Two of these uprights a year join a rover's wheel leg to the end of a swinging bogie beam and to the link above it. With x measured from the wheel's vertical axis, away from the bogie's pivot, and heights from the beam's pin, the beam's 20 mm pin is at x = -20 and the link's 18 mm pin at x = -20, 115 mm up; the beam is 40 mm wide and 70 mm high, ends 24 mm past its pin and swings up to 39° against the upright, while the 18 mm thick link, 20 mm high with a 36 mm eye, swings from 52° up to 33° down on its way toward the pivot and runs 22 mm inboard of the beam's middle plane. The leg's carrier lies 40 mm outboard of that plane, with M8 threads at x = ±27, 27 mm down and 43 mm up, and 6 mm dowels at x = 0 on the same heights; it is bolted on after the beam is in place, the link brings up to 6.7 kN, and a lid and an M16 cable gland must close the upright against sand from above and behind. Each pin has a flange on the inboard face, held by two M4 screws, one above the pin and one below, 29 mm apart at the beam's pin and 27 mm at the link's. One of the two uprights carries a front wheel, and there the roof of the leg's box is held to the outboard face by two M4 screws at x = ±28, 84 mm up.

Both pins need support on each side of beam and link, and the leg needs a flat face. A square tube gives all three: 80 × 80 mm with 6 mm walls, in 6063-T6, 216 mm long. Each pin's two holes are reamed in line through both walls.

The link pulls nearer the inboard wall, which takes 6.7 × 59 / 74 = 5.3 kN. On an 18 mm hole in 6 mm of wall that is 49 MPa.

The wall toward the pivot has two windows. The beam's is 44 mm wide and open at the bottom, so the beam can swing; the link's is 22 mm wide.

The leg's screws go in from inside the tube, through 13.5 mm holes in the opposite wall. The beam hides the lower place on the pivot's side, so only three of the four M8 are used, with both dowels. The lid's screws go into the wall's top edge, and the gland's thread is in the wall away from the pivot.

The model, in FreeCAD:

```python
"""Side tower b."""

import math
import FreeCAD as App
import Part
from FreeCAD import Vector

SIDES = (-1, 1)
BEAM_Z = 485
LINK_RISE = 115
PIN_INSET = 20  # tower pins lie this far from the tower's middle, toward the pivot
PITCH = {3: 0.5, 4: 0.7, 5: 0.8, 6: 1, 8: 1.25, 10: 1.5, 12: 1.5, 15: 1, 20: 1.5}  # ISO 261; fine from M12 on
CLEAR = {3: 3.4, 4: 4.5, 5: 5.5, 6: 6.6, 8: 9}  # ISO 273
DRILL_POINT, LEAD = 140, 0.5  # LEAD: chamfer at the mouth of every seat
ROOF_SCREWS = [(-28, 569), (28, 569)]
SIDE_BOGIE_W = 40  # the beam's width
LINK_Y = -22
LINK_T = 18
TOWER_W = 80
TOWER_WALL = 6
TOWER_LOW = -38
TOWER_TOP = 178
TOWER_BOLT_X = 27
TOWER_BOLT_Z = (-27, 43)
ACCESS_HOLE = 13.5
BEAM_WINDOW_TOP, LINK_WINDOW = 66, (84, 162)
TRUNK_ENTRY_Z = 80
TRUNK_HOLE = 16
BEAM_PIN_FLANGE = 38
LINK_PIN_FLANGE = 36
BEAM_PIN_NECK = 20
LINK_PIN_NECK = 18
TOWER_BOLTS, TOWER_DOWELS = [(s * TOWER_BOLT_X, z) for z in TOWER_BOLT_Z for s in SIDES], [(0, z) for z in TOWER_BOLT_Z]
X, Y, Z = Vector(1, 0, 0), Vector(0, 1, 0), Vector(0, 0, 1)


def bored(points, into, d, depth):
    """Flat-bottomed or through holes that go in from each point along into."""
    return [Part.makeCylinder(d / 2, depth, p, into) for p in points]


def coned(points, into, d, bottom_d, depth, z=0):
    return [Part.makeCone(d / 2, bottom_d / 2, depth, p + into * z, into) for p in points]


def seat(points, into, d, depth):
    """A bore with a lead-in."""
    return bored(points, into, d, depth) + coned(points, into, d + 2 * LEAD, d, LEAD)


def drilled(points, into, d, depth):
    tip = d / 2 / math.tan(math.radians(DRILL_POINT / 2))
    return bored(points, into, d, depth) + coned(points, into, d, 0, tip, depth)


def tapped(points, into, m, depth):
    """Blind threads, drilled two pitches deeper."""
    return drilled(points, into, m - PITCH[m], depth + 2 * PITCH[m]) + bored(points, into, m, depth)


TOWER_OUT = TOWER_W / 2
TOWER_IN = TOWER_W / 2 - TOWER_WALL
CAP_SCREWS = [(x, y) for x in (-28, 28) for y in (TOWER_WALL / 2 - TOWER_OUT, TOWER_OUT - TOWER_WALL / 2)]


def flange_screws(flange):
    return [flange / 2 - 4.5, 4.5 - flange / 2]


def tower_bolts(hand):
    """Those that a key reaches with the beam in place."""
    return [(x, z) for x, z in TOWER_BOLTS if z > 0 or x * hand < 0]


def tower_windows(hand):
    windows = []
    for y, w, (low, high) in ((0, SIDE_BOGIE_W + 4, (TOWER_LOW - 8, BEAM_WINDOW_TOP)), (LINK_Y, LINK_T + 4, LINK_WINDOW)):
        corner = Vector(min(hand * TOWER_IN, hand * TOWER_OUT), y - w / 2, low)
        window = Part.makeBox(TOWER_WALL, w, high - low, corner)
        windows.append(window.makeFillet(6, [e for e in window.Edges if e.BoundBox.XLength > TOWER_WALL / 2]))
    return windows


hand = -1

pin = hand * PIN_INSET
height = TOWER_TOP - TOWER_LOW
piece = Part.makeBox(TOWER_W, TOWER_W, height, Vector(-TOWER_OUT, -TOWER_OUT, TOWER_LOW))
piece = piece.cut(Part.makeBox(2 * TOWER_IN, 2 * TOWER_IN, height, Vector(-TOWER_IN, -TOWER_IN, TOWER_LOW)))

cuts = tower_windows(hand)
for z, neck, flange in ((0, BEAM_PIN_NECK, BEAM_PIN_FLANGE), (LINK_RISE, LINK_PIN_NECK, LINK_PIN_FLANGE)):
    cuts += seat([Vector(pin, -TOWER_OUT, z)], Y, neck, TOWER_W)
    cuts += bored([Vector(pin, -TOWER_OUT, z + dz) for dz in flange_screws(flange)], Y, 4, TOWER_WALL)
cuts += bored([Vector(x, TOWER_OUT, z) for x, z in tower_bolts(hand)], Y * -1, CLEAR[8], TOWER_WALL)
cuts += bored([Vector(x, TOWER_OUT, z) for x, z in TOWER_DOWELS], Y * -1, 6, TOWER_WALL)
# the screws go in through these
cuts += bored([Vector(x, -TOWER_OUT, z) for x, z in tower_bolts(hand)], Y, ACCESS_HOLE, TOWER_WALL)
cuts += bored([Vector(x, TOWER_OUT, z - BEAM_Z) for x, z in ROOF_SCREWS], Y * -1, 4, TOWER_WALL)
cuts += bored([Vector(-hand * TOWER_OUT, 0, TRUNK_ENTRY_Z)], X * hand, TRUNK_HOLE, TOWER_WALL)  # M16 x 1.5 for the gland
cuts += tapped([Vector(x, y, TOWER_TOP) for x, y in CAP_SCREWS], Z * -1, 3, 7)
for tool in cuts:
    piece = piece.cut(tool)

result = piece.removeSplitter()
Part.show(result)
```
